- Holds a quadcopter's 55 mm square circuit board above its frame, with room for wiring between them.
- Datum: centre of the tray, underside z = 0.
- Frame below: four pegs, 2 mm across and 1.8 mm high, on a 54.8 mm square. Its flat rim begins 33.5 mm from the centre on each side, with posts under it at ±11 mm. Level with the rim, a 2.4 mm thick shelf in each corner carries the peg and takes the screw.
- The two parts' sizes may differ by 0.38 mm across the pegs' 77.5 mm diagonal.
- Board above: on 4 mm high, 4 mm wide spacers, with M2 x 20 screws on a 49 mm square. Board, spacer, frame and nut use 9.2 mm of each screw.
- Leads hang up to 10 mm below the board, and one pair goes on down into the frame.
- Hard landing: about 3 N down from the boards.
- Indoors; 300 needed yearly.

The leads need 10 mm and the spacers give 4, while the screws allow at most 10.8 mm of tray. I make it 9 mm high, which leaves 13 mm under the board.

The load is light, so the tray is an open 60 mm square of 1.3 mm PLA walls, pierced as a truss. It prints on its flat underside. Eight lugs reach 34.5 mm from the centre and rest 1 mm onto the frame's rim, over its posts.

Each corner has a 5 mm boss with a 2.4 mm screw hole, merged with a 5 mm post that takes the peg. The peg holes are slots, 3 x 2.4 mm, along the diagonals. Their sides centre the tray to 0.2 mm, and their length gives 0.5 mm each way for the difference between the parts. All four corners are alike, so the tray fits any way round.

The part in FreeCAD (millimetres):

```python
"""Board tray."""

import math
import FreeCAD as App
import Part
from FreeCAD import Vector

POST_AT = 11
STRUT = 1.2
PEG_AT = 27.4
PEG_H = 1.8
TRAY, TRAY_H, TRAY_WALL, TRAY_CHORD, TRAY_BAYS, TRAY_POST_D = 60, 9, 1.3, 1.2, 6, 5
LUG_W, LUG_REACH, LUG_H = 4, 34.5, 1.4
BOLT_AT = 24.5
BOSS_D = 5
TRAY_HOLE = 2.4  # ISO 273 medium for M2
PEG_SLOT_L, PEG_SLOT_W, PEG_SLOT_DEPTH, PEG_LEAD_IN = 3, 2.4, PEG_H + 0.6, 0.3


def warren(start, pitch, bays, low, high, strut):
    """The triangular openings of a Warren truss; low and high give the inner edges of its chords along it."""
    openings, inset = [], strut * 0.58
    for k in range(2 * bays - 1):
        x = start + (k + 1) * pitch / 2
        half, floor, ceiling = pitch / 2 - inset, low(x), high(x + pitch / 2)
        drop = (ceiling - floor) * inset / (pitch / 2)
        openings.append([(x - half, ceiling), (x, floor + drop), (x + half, ceiling)] if k % 2 else [(x - half, floor), (x + half, floor), (x, ceiling - drop)])
    return openings


def around(shapes, start=0):
    """Four copies of each shape, a quarter turn apart about the Z axis."""
    return [s.rotated(Vector(0, 0, 0), Vector(0, 0, 1), start + angle) for angle in (0, 90, 180, 270) for s in shapes]


post = (TRAY - TRAY_POST_D) / 2
span = TRAY - 2 * TRAY_POST_D

tray = Part.makeBox(TRAY, TRAY, TRAY_H, Vector(-TRAY / 2, -TRAY / 2, 0))
corners = [e for e in tray.Edges if abs(e.CenterOfMass.z - TRAY_H / 2) < 1e-6]
tray = tray.makeFillet(TRAY_POST_D / 2, corners)

# The cavity leaves the corner posts and the bolt bosses standing
inner = TRAY - 2 * TRAY_WALL
cavity = Part.makeBox(inner, inner, TRAY_H, Vector(-inner / 2, -inner / 2, 0))
cavity = cavity.cut(around([Part.makeCylinder(TRAY_POST_D / 2, TRAY_H, Vector(post * math.sqrt(2), 0, 0))], 45))
cavity = cavity.cut(around([Part.makeCylinder(BOSS_D / 2, TRAY_H, Vector(BOLT_AT * math.sqrt(2), 0, 0))], 45))
tray = tray.cut(cavity)

openings = []
for opening in warren(-span / 2, span / TRAY_BAYS, TRAY_BAYS, lambda x: LUG_H + 0.2, lambda x: TRAY_H - TRAY_CHORD, STRUT):
    points = [Vector(x, -TRAY / 2, z) for x, z in opening]
    openings.append(Part.Face(Part.makePolygon(points + points[:1])).extrude(Vector(0, TRAY_WALL, 0)))
tray = tray.cut(around(openings))

# Lugs that lie on the frame's rim, over its posts
lug_l = LUG_REACH - TRAY / 2 + TRAY_WALL
lugs = [Part.makeBox(lug_l, LUG_W, LUG_H, Vector(LUG_REACH - lug_l, y - LUG_W / 2, 0)) for y in (-POST_AT, POST_AT)]
tray = tray.fuse(around(lugs)).removeSplitter()

tray = tray.cut(around([Part.makeCylinder(TRAY_HOLE / 2, TRAY_H, Vector(BOLT_AT, BOLT_AT, 0))]))

# Slots along the diagonals take the frame's pegs: their sides centre the tray, and their length takes up the two prints' shrinkage
peg = PEG_AT * math.sqrt(2)
r = PEG_SLOT_W / 2
a = PEG_SLOT_L / 2 - r
outline = Part.Wire([
    Part.LineSegment(Vector(peg - a, -r, 0), Vector(peg + a, -r, 0)).toShape(),
    Part.Arc(Vector(peg + a, -r, 0), Vector(peg + a + r, 0, 0), Vector(peg + a, r, 0)).toShape(),
    Part.LineSegment(Vector(peg + a, r, 0), Vector(peg - a, r, 0)).toShape(),
    Part.Arc(Vector(peg - a, r, 0), Vector(peg - a - r, 0, 0), Vector(peg - a, -r, 0)).toShape(),
])
slot = Part.Face(outline).extrude(Vector(0, 0, PEG_SLOT_DEPTH))
tray = tray.cut(around([slot], 45))

mouths = []
for e in tray.Edges:
    c = e.CenterOfMass
    if abs(c.z) < 1e-6 and math.hypot(abs(c.x) - PEG_AT, abs(c.y) - PEG_AT) < PEG_SLOT_L / 2:
        mouths.append(e)
tray = tray.makeChamfer(PEG_LEAD_IN, mouths)

result = tray
Part.show(result)
```
